- Keeps the winding off the end of a stator stack; the same piece serves both ends.
- Datum: the stack's end face, z = 0, and its axis.
- Stack: 24 teeth, 3.2 mm wide plus 0.13 mm of coating a side; slot root at radius 25.2; tooth tips 6 mm wide from radius 30.5 to 31.2. Radial slots 1.05 × 1.3 mm at radius 25.1, at 0/120/240°.
- Coils: 15 turns a tooth, wire 0.6 mm, 0.64 mm over enamel, two layers, wound under tension over this piece.
- Front end: a hub shoulder 48.4 mm across, widening to 48.7 mm at z = 2.6.
- Rear end: the spinning rotor disc at z = 3.6, its rim at radius 31.5.
- Winding up to 130 °C.
- 20,000 a year.

Hot wire pulls on this piece, and 24 thin fingers must stay in place. PBT-GF30 insulates, stays stiff when warm and moulds the whole crown in one shot, parted on the flat face.

Each finger covers a tooth. Its top is round, on 1.8 mm radius, so the wire bends over it without a sharp edge, and it stands 1.4 mm above the stack. It is slightly wider than the coated tooth, which keeps the turns off the steel's corners.

An inner ring and an outer cheek on each finger, both 0.8 mm thick, hold the coil between slot root and tooth tip. They rise 2.64 mm: the finger plus two layers of wire. That leaves 0.96 mm to the rotor disc. The cheeks stay inside 31.3 mm radius, clear of its rim.

The bore is 48.9 mm, to pass the hub's shoulder. Three pegs, 1 mm across and 1.2 mm long, centre and clock the piece in the stack's slots.

The model, in CadQuery:

```python
"""End insulator. Its round fingers lead the wire over the stack's edges; its ring and cheeks keep the turns off slot root and tooth tip."""

import math
import cadquery as cq

EDGE = 0.2  # broken edge
SLOTS = 24
TIP_X = 30.5
SLOT_COAT = 0.13  # epoxy powder that lines the slots of the welded stack
PEGS, PEG_R, PEG_D, PEG_L = 3, 25.1, 1, 1.2  # they centre and clock the end insulators
INSULATOR_T, INSULATOR_W, INSULATOR_BORE, INSULATOR_WALL = 1.4, 3.6, 48.9, 0.8
WIRE_D = 0.6
WIRE_PITCH = 0.64
COIL_T = WIRE_D + WIRE_PITCH


def polar(radius, angle):
    return radius * math.cos(math.radians(angle)), radius * math.sin(math.radians(angle))


def circle_of(radius, count, start=0):
    return [polar(radius, start + 360 * k / count) for k in range(count)]


PEG_AT = circle_of(PEG_R, PEGS)

cheek = TIP_X - SLOT_COAT
half_width = math.sqrt((INSULATOR_W / 2) ** 2 - (INSULATOR_T - INSULATOR_W / 2) ** 2)
finger = (
    cq.Workplane("YZ", origin=(INSULATOR_BORE / 2 + EDGE, 0, 0))
    .moveTo(-half_width, 0)
    .threePointArc((0, INSULATOR_T), (half_width, 0))
    .close()
    .extrude(cheek - INSULATOR_BORE / 2)
    .union(
        cq.Workplane("XY", origin=(cheek, 0, 0))
        .box(INSULATOR_WALL, INSULATOR_W + 2 * WIRE_PITCH, INSULATOR_T + COIL_T, centered=(False, True, False))
    )
)

insulator = (
    cq.Workplane("XY")
    .circle(INSULATOR_BORE / 2 + INSULATOR_WALL)
    .circle(INSULATOR_BORE / 2)
    .extrude(INSULATOR_T + COIL_T)
)
for k in range(SLOTS):
    insulator = insulator.union(finger.rotate((0, 0, 0), (0, 0, 1), 360 * k / SLOTS))
pegs = cq.Workplane("XY").pushPoints(PEG_AT).circle(PEG_D / 2).extrude(-PEG_L)
insulator = insulator.union(pegs).faces("<Z").edges().chamfer(EDGE)

result = insulator
```
